Design the pinion that drives a robot's carriage up a vertical rack. The rack is module 3, 20°, straight, hardened and ground, and it can be placed to suit your pitch radius.

The thrust is 3.0 kN rated and 7.0 kN at peak, and the carriage must reach 780 mm/s. The gearbox allows 230 N m and turns at up to 250 rpm. Its shaft is 32 mm in diameter and 50 mm long from the shoulder, with a 10 x 8 x 45 key. A disc and screw on the shaft's end will clamp the pinion against the shoulder, so the pinion must stand slightly proud of the shaft. Measured from the shoulder, the rack's face spans 23.5 to 52.5 mm. The drive goes in through an 86 mm hole.

It is greased by a feed line and works two shifts. We make 200 machines a year, with one pinion each.

Torque and speed box in the radius. 230 N m at 7.0 kN allows 32.9 mm at most; 780 mm/s at 250 rpm needs 29.8 mm at least. Twenty-one teeth of module 3 give 31.5 mm, and tips of 69 mm pass the 86 mm hole.

The teeth are 30 mm wide and cover 27.5 mm of the rack. Flank pressure at peak is about 190 × 2.5 × √(7,000 / (27.5 × 63)) = 950 MPa, too much for merely tempered steel. So I hob 42CrMo4 and harden the teeth's skin by induction. The body stays cold and keeps them true, and the bore is ground from the pitch circle afterwards.

A 52 mm hub sets the teeth opposite the rack. The whole length is 51 mm, 1 mm more than the shaft, so the end disc clamps the pinion and not the shaft. The keyway is broached right through. At 220 N m the key bears 220 / 0.016 / (35 × 3) = 131 MPa, and 6.7 mm of hub remains over the keyway.

The part in CadQuery (millimetres):

```python
"""Lift pinion. Origin on the axis at the toothed end, where the end disc bears; the hub meets the shaft's shoulder at z = 51."""

import math
import cadquery as cq

LEAD_IN = 0.8
KEY_SEATS = {6: (3.5, 2.8), 8: (4, 3.3), 10: (5, 3.3)}  # DIN 6885: depth in shaft and hub
GEARBOX_SHAFT = 32
GEARBOX_KEY = (10, 8, 45)
BACKLASH = 0.12
LIFT_MODULE = 3
LIFT_TEETH = 21
LIFT_PINION_W = 30
LIFT_PINION_L = 51
LIFT_HUB = 52


def spur_gear(module, teeth, width):
    """An involute spur gear of 20 degrees, with a tooth on +x."""
    pitch_r, angle = module * teeth / 2, math.radians(20)
    base_r, root_r, tip_r = pitch_r * math.cos(angle), pitch_r - 1.25 * module, pitch_r + module
    radii = [max(base_r, root_r) + (tip_r - max(base_r, root_r)) * (k / 4) ** 1.5 for k in range(5)]

    def point(r, tooth, side):
        roll = math.acos(min(base_r / r, 1))
        half = (math.pi * module - BACKLASH) / (4 * pitch_r) + math.tan(angle) - angle - math.tan(roll) + roll
        a = 2 * math.pi * tooth / teeth + side * half
        return r * math.cos(a), r * math.sin(a)

    profile = cq.Workplane("XY").moveTo(*point(root_r, 0, -1))
    for k in range(teeth):
        if root_r < base_r:
            profile = profile.lineTo(*point(base_r, k, -1))
        profile = (
            profile.spline([point(r, k, -1) for r in radii[1:]], includeCurrent=True)
            .threePointArc(point(tip_r, k, 0), point(tip_r, k, 1))
            .spline([point(r, k, 1) for r in radii[-2::-1]], includeCurrent=True)
        )
        if root_r < base_r:
            profile = profile.lineTo(*point(root_r, k, 1))
        profile = profile.lineTo(*point(root_r, k + 1, -1))
    return profile.close().extrude(width)


def keyway(bore, key, z0, z1):
    """A DIN 6885 hub keyway on +x."""
    return (
        cq.Workplane("XY", origin=(0, 0, z0))
        .box(bore / 2 + KEY_SEATS[key[0]][1], key[0], z1 - z0, centered=(False, True, False))
    )


pinion = (
    spur_gear(LIFT_MODULE, LIFT_TEETH, LIFT_PINION_W)
    .faces(">Z")
    .workplane(origin=(0, 0, LIFT_PINION_W))
    .circle(LIFT_HUB / 2)
    .extrude(LIFT_PINION_L - LIFT_PINION_W)
    .faces(">Z")
    .edges()
    .chamfer(LEAD_IN)
)

# The bore, eased at both ends
pinion = (
    pinion.faces(">Z")
    .workplane(origin=(0, 0, LIFT_PINION_L))
    .hole(GEARBOX_SHAFT)
    .edges("%CIRCLE")
    .edges(cq.selectors.RadiusNthSelector(0))
    .chamfer(LEAD_IN)
)

result = pinion.cut(keyway(GEARBOX_SHAFT, GEARBOX_KEY, 0, LIFT_PINION_L))
```
